A compass and depth pod stands upright on an underwater vehicle's deck. We need the piece that holds it down, 5 a year.

Datum: the pod's axis and the deck's top face. The pod is an aluminium cylinder, 48 mm across, with a foot flange 52 mm across and 3 mm high. It must be held without rattle, because play would shift the compass. Nothing magnetic may sit round the pod apart from small stainless screws.

The deck is 12 mm polypropylene with three 2.3 mm pilot holes, 29.5 mm from the axis: to port, aft and to starboard. They take 2.9 x 19 tapping screws. There is none forward, where a sensor juts out of the pod's wall above. The sensor screws in from outside and can be fitted last. The pod stands in a slot 72 mm wide between two parts of a float.

Students may grab the pod: allow 50 N sideways, 50 mm up. Pool and sea water.

A ring over the foot holds the pod from all sides and needs no screw holes in it. It cannot pass the sensor, so it is slid down over the pod before the sensor is screwed in. Acetal is non-magnetic, does not corrode and cannot set up a galvanic couple with the aluminium pod. Five rings a year are turned from bar.

The outside is 66 mm, which leaves 3 mm to the float on each side. The lower bore is 52.2 mm for the foot; above it the bore narrows to 48.2 mm, and the lip so formed bears on the foot's top.

The foot is 3 mm high, but the recess under the lip is only 2.8 mm deep. The ring therefore stands 0.2 mm off the deck, and the screws clamp the foot instead of the ring. That takes out the play.

The lip is 4 mm thick, ample for a grab of 50 N. The top lies 7 mm above the deck, so a 19 mm screw uses the deck's full 12 mm. Three 3.2 mm holes match the pilots.

The model, in build123d:

```python
"""Sensor collar."""

from collections import namedtuple
from math import cos, radians, sin
from build123d import *

SIDES = (-1, 1)
Turned = namedtuple("Turned", "outside inside grooves inner_grooves", defaults=((), ()))
Bore = namedtuple("Bore", "at along d depth sink", defaults=(0,))


def polar(radius, angle, z=0):
    return Vector(radius * cos(radians(angle)), radius * sin(radians(angle)), z)


DOWN = (0, 0, -1)
ON = (Align.CENTER, Align.CENTER, Align.MIN)
SENSOR_D = 48
SENSOR_FOOT = (52, 3)
SENSOR_COLLAR_D, SENSOR_COLLAR_H, COLLAR_NIP = 66, 7, 0.2  # the collar stands off the deck, so that it clamps the pod's foot
SENSOR_COLLAR = Turned([(SENSOR_COLLAR_D, COLLAR_NIP, 0.3), (SENSOR_COLLAR_D, SENSOR_COLLAR_H, 0.6)],
                       [(SENSOR_FOOT[0] + 0.2, COLLAR_NIP, 0.3), (SENSOR_FOOT[0] + 0.2, SENSOR_FOOT[1]), (SENSOR_D + 0.2, SENSOR_FOOT[1], 0.5), (SENSOR_D + 0.2, SENSOR_COLLAR_H)])
COLLAR_HOLES = [Bore(polar(29.5, angle, SENSOR_COLLAR_H), DOWN, 3.2, SENSOR_COLLAR_H + 1) for angle in (90, 180, 270)]


def broken(points):
    """A closed run of (diameter, z, chamfer) as (radius, z), each chamfer replaced by its two ends."""
    plain = [Vector(p[0] / 2, p[1]) for p in points]
    corners = []
    for k, (point, here) in enumerate(zip(points, plain)):
        if len(point) > 2:
            corners += [here + (plain[(k + step) % len(plain)] - here).normalized() * point[2] for step in SIDES]
        else:
            corners.append(here)
    return [(p.X, p.Y) for p in corners]


def half_section(piece):
    """The sketch that a turned piece is revolved from."""
    with BuildSketch(Plane.XZ) as section:
        Polygon(*broken([*piece.outside, *piece.inside[::-1]]), align=None)
        for grooves, way in ((piece.grooves, Align.MIN), (piece.inner_grooves, Align.MAX)):
            for root, start, end in grooves:
                with Locations((root / 2, start)):
                    Rectangle(5, end - start, align=(way, Align.MIN), mode=Mode.SUBTRACT)
    return section.sketch


def drill(*holes):
    """Cuts holes, with their countersinks, into the part that is being built."""
    for size in dict.fromkeys(hole[2:] for hole in holes):
        d, depth, sink = size
        with Locations([Plane(hole.at, z_dir=hole.along) for hole in holes if hole[2:] == size]):
            Cylinder(d / 2, depth, align=ON, mode=Mode.SUBTRACT)
            if sink:
                Cone(sink / 2, 0, sink / 2, align=ON, mode=Mode.SUBTRACT)


with BuildPart() as collar:
    revolve(half_section(SENSOR_COLLAR))
    drill(*COLLAR_HOLES)

result = collar.part
```
